This cover closes the rear of a 10,000 N electric actuator's gear housing. Datum: screw axis on the cover's joint face; x runs away from the motor, z rearward. 4,000 a year.

- Housing joint: a 71 mm square about the motor axis (x -72), a 77 mm circle about the screw, and a 65 mm high bridge between. Gasket gap 0.8 mm.
- M4 screws at (28.5, ±28), (-62, ±29.5) and (-98, ±26); 4 mm dowels at (-78, ±31), standing 5.2 mm proud.
- Idler bearing 19 x 6 mm at x -39, z 0.7 to 6.7, outer ring free endways; about 550 N radial.
- Rear mount: 45 mm cup, z 7.2 to 35.2, with an O-ring at z 12 to 15; 30 mm stem behind; four M4 on a 19 mm radius. It takes the thrust itself.
- Ports: M20 x 1.5 at (-87, 0), M12 x 1.5 at (-62, -12).
- Cable loop on the motor side: 18 mm deep, clear of the ports.
- Cable guard: a fence across the motor side at x -55 to -53 reaches z 18, and z 15 where it passes the M12 port (y -18.5 to -5.5).
- The host's fork starts at z 46.
- Pressure washing.

The cover has to place a bearing and seal three openings, but carries no thrust. That suits die-cast A380 with 3 mm walls, and 4,000 a year pays for the die. Draft is 1.2° on the motor box and 3° inside.

The joint, idler seat, dowel holes and cup bore are cut from the joint side in one set-up, so the bearing lines up with the housing. The idler seat is 7.2 mm deep, which leaves 0.5 mm behind the outer ring. 550 N on 19 x 6 mm is only 5 MPa.

A cone, 56 mm tapering to 50, surrounds the mount's cup. Its bore is 45.05 mm for the O-ring, and its end stops at z 39.2, clear of the fork. The motor side rises to 22 mm, which leaves 19 mm inside for the cable loop and 1 mm over the guard's fence. Bosses thicken the wall to 6 mm at both ports for their threads. The joint screws' heads sit on milled seats 12 mm above the joint. At (28.5, ±28) the ears are cast to z 12.4 and the seats milled 0.4 mm into them, so the heads stand free: ears that rose round the heads to z 20.5 would keep a collar of only 0.9 to 1.05 mm outside the 8 mm counterbore. At (-62, ±29.5) the counterbore leaves 1.5 to 1.75 mm to the motor box's side, below the rounded edge. Black powder coat protects the outside; joint and seats are masked.

The part in CadQuery (millimetres):

```python
"""Gear cover."""

from math import asin, copysign, cos, pi, radians, sin, sqrt, tan
import cadquery as cq

DRAFT_OUT = 1.2
DRAFT_BOSS = 3
GASKET_GAP = 0.8
LEAD_IN, STOCK = 0.5, 0.4  # STOCK: what a casting has on a face that is milled flat
CLEAR = {3: 3.4, 4: 4.5, 5: 5.5, 6: 6.6}
COUNTERBORE = {3: 7.2, 4: 8, 6: 11}  # DIN 974; the M3 one takes a bonded seal
MOTOR_X, IDLER_X = -72, -39
CAN_PORT = 26
CAN_PORTS = [(x, y) for x in (-CAN_PORT, CAN_PORT) for y in (-CAN_PORT, CAN_PORT)]
RIM_Z = 265
RIM_W = 3.2
ROUND_R = 38.5
BRIDGE_H = 65
BOX_W = 71
BOX_R = 8
EARS, EAR_R = [(28.5, -28), (28.5, 28)], 5.5
COVER_TAPS = EARS + [(-62, -29.5), (-62, 29.5)]
LONG_SCREWS = [(MOTOR_X + x, y) for x, y in CAN_PORTS if x < 0]
TIE_CORES = [(x - 0.7, y + copysign(0.7, y)) for x, y in LONG_SCREWS]
DOWELS = [(-78, -31), (-78, 31)]
DOWEL_D = 4
DOWEL_IN = 6
COVER_Z = RIM_Z + GASKET_GAP
FLANGE_T, COVER_H, COVER_BOX_H, COVER_WALL, COVER_SEAT = 3, 12.5, 22, 3, 12
CONE_R, CONE_TOP_R, CONE_Z = 28, 25, 305
SOCKET_AT = (-87, 0)
SOCKET_D = 20
VENT_AT = (-62, -12)
VENT_D = 12
PORT_T = 6
ROD_D = 30
CUP_D = 45
CUP_END_Z = 301
MOUNT_SCREWS = [(19 * cos(radians(a)), 19 * sin(radians(a))) for a in (45, 135, 225, 315)]
IDLER_BEARING_D = 19
IDLER_BEARING_L = 6
IDLER_RELIEF_D = 15
IDLER_REAR_Z = 266.5
FLOAT = 0.5  # behind an outer ring that must take no thrust, however far the cover's gasket is squeezed


def round_piece(*points):
    """A round piece about the z axis, from the (radius, z) corners of its half section."""
    return cq.Workplane("XZ").polyline(points).close().revolve(360, (0, 0, 0), (0, 1, 0))


def peg(r, x, y, z0, z1, draft, edge=0):
    """A round peg from z0 to z1 that narrows by draft; edge rounds its upper end."""
    h = abs(z1 - z0)
    body = cq.Workplane(
        obj=cq.Solid.makeCone(r, r - h * tan(radians(draft)), h, cq.Vector(x, y, z0), cq.Vector(0, 0, z1 - z0))
    )
    return body.faces(">Z").edges().fillet(edge) if edge else body


def drafted(outline, z0, z1, draft, edge=0):
    """A prism on outline from z0 up to z1 that narrows by draft; edge rounds its far end."""
    far = outline.offset2D(-(z1 - z0) * tan(radians(draft)))[0]
    wires = [outline.translate(cq.Vector(0, 0, z0)), far.translate(cq.Vector(0, 0, z1))]
    prism = cq.Workplane(obj=cq.Solid.makeLoft(wires, True))
    return prism.faces(">Z").edges().fillet(edge) if edge else prism


def bore(d, depth, chamfer=0, point=False):
    """A hole up from z = 0, with a lead-in at its mouth and, if blind and drilled, the drill's point."""
    r = d / 2
    mouth = [(r + chamfer, 0), (r, chamfer)] if chamfer else [(r, 0)]
    return round_piece((0, 0), *mouth, (r, depth), (0, depth + point * r * tan(radians(20))))


def plate(outline):
    """A thin plate below z = 0."""
    return cq.Workplane("XY").add(outline).toPending().extrude(-1)


def sharp_corners(face):
    """The vertices at which an outline kinks."""
    edges = face.Edges()
    corners = []
    for v in face.Vertices():
        ways = [e.tangentAt(k) for e in edges for k in (0, 1) if (e.positionAt(k) - v.Center()).Length < 1e-4]
        if ways[0].cross(ways[1]).Length > 0.01:
            corners.append(v)
    return corners


def rounded(body, r, corners=sharp_corners):
    """The outline of a plate, with its corners rounded."""
    face = body.faces(">Z").val().clean()
    return face.fillet2D(r, corners(face)).outerWire()


def box_outline(inset=0):
    side = BOX_W - 2 * inset
    body = cq.Workplane("XY", origin=(MOTOR_X, 0, 0)).rect(side, side).extrude(-1)
    return body.edges("|Z").fillet(BOX_R - inset).faces(">Z").val().outerWire()


def round_outline(inset=0, ears=True):
    """Round about the screw, with a bridge that ends inside the motor's box; one flat arc joins the ears."""
    ex, ey = EARS[1]
    side_r = ((ROUND_R + 0.2 - ex) ** 2 + ey**2 - EAR_R**2) / (2 * (ROUND_R + 0.2 - ex - EAR_R))
    lean = asin(ey / (side_r - EAR_R))
    r, ear = ROUND_R - inset, EAR_R - inset
    body = cq.Workplane("XY").circle(r).extrude(-1)
    if ears:
        sx, sy = ex + ear * cos(lean), ey + ear * sin(lean)
        middle = (lean + pi / 2) / 2
        mx, my = ex + ear * cos(middle), ey + ear * sin(middle)
        body = body.union(
            cq.Workplane("XY")
            .moveTo(sx, -sy)
            .threePointArc((r + 0.2, 0), (sx, sy))
            .threePointArc((mx, my), (ex, ey + ear))
            .lineTo(0, ey + ear)
            .lineTo(0, -ey - ear)
            .lineTo(ex, -ey - ear)
            .threePointArc((mx, -my), (sx, -sy))
            .close()
            .extrude(-1)
        )
    body = body.union(cq.Workplane("XY", origin=(-23, 0, 0)).rect(46, BRIDGE_H - 2 * inset).extrude(-1))
    return rounded(body, 6, lambda f: [v for v in f.Vertices() if -30 < v.X < ex - 2 and abs(v.Y) > 25])


def housing_room(motor_only=False, boss=3.8):
    """The gear room at the joint, less the bosses of the cover's screws and dowels."""
    room = plate(box_outline(RIM_W))
    if not motor_only:
        room = room.union(plate(round_outline(RIM_W, ears=boss < EAR_R - 1)))
    for points, r in ((COVER_TAPS, boss), (DOWELS, 3.8)):
        room = room.cut(cq.Workplane("XY").pushPoints(points).circle(r).extrude(-2))
    for x, y in LONG_SCREWS:
        corner = cq.Workplane("XY", origin=(x - 5, y * (1 + 5 / CAN_PORT), 0)).rect(20.6, 20.6).extrude(-2)
        room = room.cut(corner.edges("|Z").fillet(5.3))
    return rounded(room, 1.8)


def seat_core(r, x):
    """What of a disc about the idler lies beyond x: it lightens the foot of a bearing's boss."""
    half = sqrt(r**2 - (x - IDLER_X) ** 2)
    core = (
        cq.Workplane("XY")
        .moveTo(x, -half)
        .threePointArc((IDLER_X + copysign(r, x - IDLER_X), 0), (x, half))
        .close()
        .extrude(-1)
    )
    return rounded(core, 1.1)


cone, floor = CONE_Z - COVER_Z, CUP_END_Z - COVER_Z
idler_seat = IDLER_REAR_Z + IDLER_BEARING_L + FLOAT - COVER_Z
box_room = housing_room(motor_only=True, boss=5.2).offset2D(
    -(COVER_H - COVER_WALL) * tan(radians(DRAFT_BOSS)) - 0.2
)[0]

part = (
    cq.Workplane("XY")
    .add(box_outline())
    .toPending()
    .extrude(COVER_BOX_H, taper=DRAFT_OUT)
    .faces(">Z")
    .edges()
    .fillet(1.2)
)
part = part.union(drafted(round_outline(), 0, FLANGE_T, DRAFT_BOSS))
part = part.union(drafted(round_outline(0.3, ears=False), 0, COVER_H, DRAFT_BOSS, 1.5))
for x, y in EARS:  # each ear ends at its screw's seat, and stands on a web that runs out on the round wall
    part = part.union(peg(EAR_R - 0.2, x, y, 0, COVER_SEAT + STOCK, DRAFT_OUT, 0.6))
    web = [(x + 4.8, y * 0.97), (x - 9, y * 1.17), (x - 4, y * 0.7), (x + 7.5, y * 0.55)][:: 1 if y > 0 else -1]
    part = part.union(
        cq.Workplane("XY", origin=(0, 0, FLANGE_T)).polyline(web).close().extrude(COVER_H - 1 - FLANGE_T, taper=16)
    )
for x, y in LONG_SCREWS:
    part = part.union(peg(EAR_R + 2, x, y, COVER_BOX_H - 2, COVER_BOX_H + 1.5, DRAFT_BOSS, 0.6))
part = part.union(
    round_piece((0, COVER_H), (CONE_R, COVER_H), (CONE_TOP_R, cone - 0.8), (CONE_TOP_R - 0.8, cone), (0, cone))
)
part = part.cut(drafted(housing_room(boss=5.2), 0, COVER_H - COVER_WALL, DRAFT_BOSS))
part = part.cut(drafted(box_room, COVER_H - COVER_WALL - 0.5, COVER_BOX_H - COVER_WALL, DRAFT_BOSS))

boss = peg(IDLER_BEARING_D / 2 + 3.7, IDLER_X, 0, COVER_BOX_H - COVER_WALL, 0, DRAFT_BOSS).cut(
    cq.Workplane("XY", origin=(IDLER_X + 1, 0, COVER_H - 1)).box(30, 30, 30, centered=(False, True, False))
)
part = part.union(boss)
part = part.cut(drafted(seat_core(IDLER_RELIEF_D / 2 + 0.5, IDLER_X - 1), 4, COVER_BOX_H - COVER_WALL, DRAFT_BOSS))
for x, y in TIE_CORES:
    part = part.cut(peg(4.5, x, y, 0, COVER_SEAT - 4, 4))
for x, y in COVER_TAPS:
    part = part.cut(peg(2.7, x, y, 0, COVER_SEAT - 4, DRAFT_BOSS))
for (x, y), d in ((SOCKET_AT, SOCKET_D), (VENT_AT, VENT_D)):
    part = part.union(peg(d / 2 + 3, x, y, COVER_BOX_H - COVER_WALL, COVER_BOX_H - PORT_T, 5))
for x, y in COVER_TAPS + LONG_SCREWS:
    part = part.cut(peg(COUNTERBORE[4] / 2 - 0.25, x, y, COVER_BOX_H + 1.5, COVER_SEAT + STOCK, DRAFT_BOSS))

part = part.cut(bore(CUP_D + 0.05, floor - COVER_H + COVER_WALL, 1).translate((0, 0, COVER_H - COVER_WALL)))
part = part.cut(bore(IDLER_BEARING_D, idler_seat, LEAD_IN).translate((IDLER_X, 0, 0)))
part = part.cut(bore(IDLER_RELIEF_D, idler_seat + 1).translate((IDLER_X, 0, 0)))
part = part.cut(
    cq.Workplane("XY", origin=(0, 0, COVER_SEAT))
    .pushPoints(COVER_TAPS + LONG_SCREWS)
    .circle(COUNTERBORE[4] / 2)
    .extrude(COVER_BOX_H)
)
for points, d in (
    ([(0, 0)], ROD_D + 0.4),
    (MOUNT_SCREWS + COVER_TAPS + LONG_SCREWS, CLEAR[4]),
    ([SOCKET_AT], SOCKET_D),
    ([VENT_AT], VENT_D),
):
    part = part.cut(cq.Workplane("XY").pushPoints(points).circle(d / 2).extrude(cone))
for x, y in DOWELS:
    part = part.cut(bore(DOWEL_D + 0.05, DOWEL_IN + 1, point=True).translate((x, y, 0)))

result = part
```
